When a vertical air slide reaches the bottom of its stroke, an M8 stop screw comes down on top of its aluminium body. We need something there that won't dent. Take positions from the cylinder's axis, on the body's top face. The screw lands 8 mm forward and 4 mm left, with a face 6.4 mm across, a 4.2 mm hole in it, and 475 N behind it.

The roof over the cylinder is 11 mm thick. Keep clear of two 24 mm guide bores, 24 mm forward and 16 mm to each side; of a 10 mm hexagon nut, 11 mm back and 15.5 mm left; and of a damper 6.5 mm back and 21.5 mm right, whose 4 mm rod lands on the body and whose 14 mm barrel comes down to 2 mm over it. The moving plate above comes down to 4.5 mm over the body. Make 300 a year.

475 N on the screw's small ring face is about 26 MPa, repeated at every stroke, so the landing face is hardened steel. I turn it from C45, mill one flat, harden it, and grind the spigot and the face.

The cylinder's axis is the free middle of the body's top, so the spigot goes there and the disc reaches out to the screw. At 30 mm in diameter it covers the whole screw face and still clears the guide bores by more than 1 mm and the damper's barrel by 0.46 mm. A flat 11.5 mm from the centre lets the hexagon nut turn. The disc is 4 mm thick, which leaves 0.5 mm under the moving plate.

The spigot is 12.03 mm across for a press fit in a 12 mm hole. It is only 5.5 mm long, since a 6 mm hole leaves 5 mm of roof over the air. A 0.5 mm fillet joins it to the disc.

CAD program (CadQuery, mm):

```python
"""Anvil."""

import cadquery as cq

LEAD = 0.5  # chamfer on the spigot's end and the disc's top edge
CORNER = 0.5  # fillet between spigot and disc
ANVIL_D, ANVIL_T, ANVIL_FLAT = 30, 4, 11.5
ANVIL_SPIGOT_D = 12.03
ANVIL_SPIGOT_L = 5.5

anvil = (
    cq.Workplane("XY")
    .circle(ANVIL_D / 2)
    .extrude(ANVIL_T)
    .faces("<Z")
    .workplane()
    .circle(ANVIL_SPIGOT_D / 2)
    .extrude(ANVIL_SPIGOT_L)
)
anvil = (
    anvil.edges("%CIRCLE")
    .edges(">>Z[1]")
    .edges(cq.selectors.RadiusNthSelector(0))
    .fillet(CORNER)
)
anvil = anvil.faces("<Z or >Z").edges().chamfer(LEAD)

# clears the 10 mm hexagon nut, at which +X points
flat = (
    cq.Workplane("XY")
    .box(ANVIL_D, ANVIL_D, ANVIL_T, centered=(False, True, False))
    .translate((ANVIL_FLAT, 0, 0))
)

result = anvil.cut(flat)
```
